Three posts hold a robot's tray above its deck; please design one that fits all three places. 150 a year.

Heights are from the chassis plate, z = 0. An M8 stud rises 15 mm from the plate. The deck is a loose plastic sheet at z 6 to 12, resting on pads, with a 23 mm hole round the stud. The post has to hold the deck down. The tray's flat underside is at z 81, and an M6 screw comes through it from above and reaches 12 mm below that face.

Tray and supplies may put 200 N on one post, and people lean against the tray. The post is in full view and gets wiped with disinfectant. It must come off without tools reaching under the plate.

The post is round, visible and threaded at both ends, so I turn it from 6061-T6 bar and paint it. The load decides nothing: 200 N on the 20 mm foot is below 1 MPa. Leaning weighs more. If 300 N push sideways at z 81, all on one post, they make 24 N m. That bends the foot, bored for M8, with about 32 MPa, where 6061-T6 yields at some 240 MPa, and pulls the stud with about 3 kN, or 80 MPa.

The foot is 20 mm in diameter and 12 mm tall. It passes the deck's hole with 1.5 mm all round and stands on the plate, so the stud's tension goes through metal and not through the sheet. Above it the post widens to 52 mm. That shoulder lies at z 12, exactly on the deck's top, and keeps the sheet on its pads without crushing them.

The same 52 mm gives the tray a broad seat at z 81, and a good grip for screwing the post on and off by hand.

The lower thread is M8, 18 mm deep, for a stud of 15 mm. The upper is M6, 14 mm deep, for 12 mm of screw. So neither bottoms before the faces meet.

CAD program (build123d, mm):

```python
"""Tray post."""

from collections import namedtuple
from build123d import *

PITCH = {3: 0.5, 4: 0.7, 5: 0.8, 6: 1, 8: 1.25, 10: 1.5, 14: 1}  # M14 is the fine thread
TAP_DRILL = {3: 2.5, 4: 3.3, 5: 4.2, 6: 5, 8: 6.8, 10: 8.5, 14: 13}
G18, G18_PITCH, G18_DRILL = 9.728, 0.907, 8.8  # ISO 228 G1/8
LEAD_IN = 0.5
DECK_Z = 446
HOOD_T = 1.5
HOOD_Z = 435.5
TRAY_Z = 523
TRAY_T = 8
POST_D = 52
POST_FOOT = 20
TOP_Z = HOOD_Z - HOOD_T
Bore = namedtuple("Bore", "at along d depth tap sink ream through", defaults=(False, 0, False, True))
UP, DOWN = (0, 0, 1), (0, 0, -1)


def chamfered(profile):
    """A turned profile of (diameter, z) or (diameter, z, chamfer), as plain corners (radius, z)."""
    corners, out = [Vector(p[0] / 2, p[1]) for p in profile], []
    for k, (p, here) in enumerate(zip(profile, corners)):
        beside = (corners[k - 1], corners[(k + 1) % len(corners)])
        out += [here + (q - here).normalized() * p[2] for q in beside] if len(p) > 2 else [here]
    return [(p.X, p.Y) for p in out]


def outline(points, plane=Plane.XY):
    with BuildSketch(plane) as sketch:
        with BuildLine():
            Polyline(*points, close=True)
        make_face()
    return sketch.sketch


def turn(profile, plane=Plane.XY, mode=Mode.ADD):
    """Revolves a turned profile about the plane's normal."""
    revolve(outline(chamfered(profile), Plane(plane.origin, plane.x_dir, -plane.y_dir)), Axis(plane.origin, plane.z_dir), mode=mode)


def cut(*solids):
    add(list(solids), mode=Mode.SUBTRACT)


def core_drill(hole):
    """The drill's diameter, and how deep its full diameter goes."""
    if not hole.tap:
        return hole.d, hole.depth
    core, pitch = (G18_DRILL, G18_PITCH) if hole.d == G18 else (TAP_DRILL[hole.d], PITCH[hole.d])
    return core, hole.depth + (0 if hole.through else 2 * pitch)


def drill(holes):
    """Cuts holes; a blind one ends in the drill's point."""
    tools = []
    for h in holes:
        core, deep = core_drill(h)
        mouth = [(h.sink / 2, -1), (h.sink / 2, 0), (h.d / 2, (h.sink - h.d) / 2)] if h.sink else [(h.d / 2, -1)]
        step = [(core / 2, h.depth), (core / 2, deep)] if deep > h.depth else []
        points = [(0, -1), *mouth, (h.d / 2, h.depth), *step, (0, deep + (0 if h.through else 0.3 * core))]
        tools.append(Plane(h.at, z_dir=h.along) * Solid.revolve(Face(Wire.make_polygon([(r, 0, z) for r, z in points])), 360, Axis.Z))
    cut(*tools)


def post_profile():
    """z = 0 is the top plate; its shoulder holds the deck down."""
    deck, top = DECK_Z - TOP_Z, TRAY_Z - TRAY_T - TOP_Z
    return [(0, 0), (POST_FOOT, 0, LEAD_IN), (POST_FOOT, deck), (POST_D, deck, LEAD_IN), (POST_D, top, LEAD_IN), (0, top)]


def post_holes():
    return [Bore((0, 0, 0), UP, 8, 18, True, through=False), Bore((0, 0, TRAY_Z - TRAY_T - TOP_Z), DOWN, 6, 14, True, through=False)]


with BuildPart() as part:
    turn(post_profile())
    drill(post_holes())

result = part.part
```
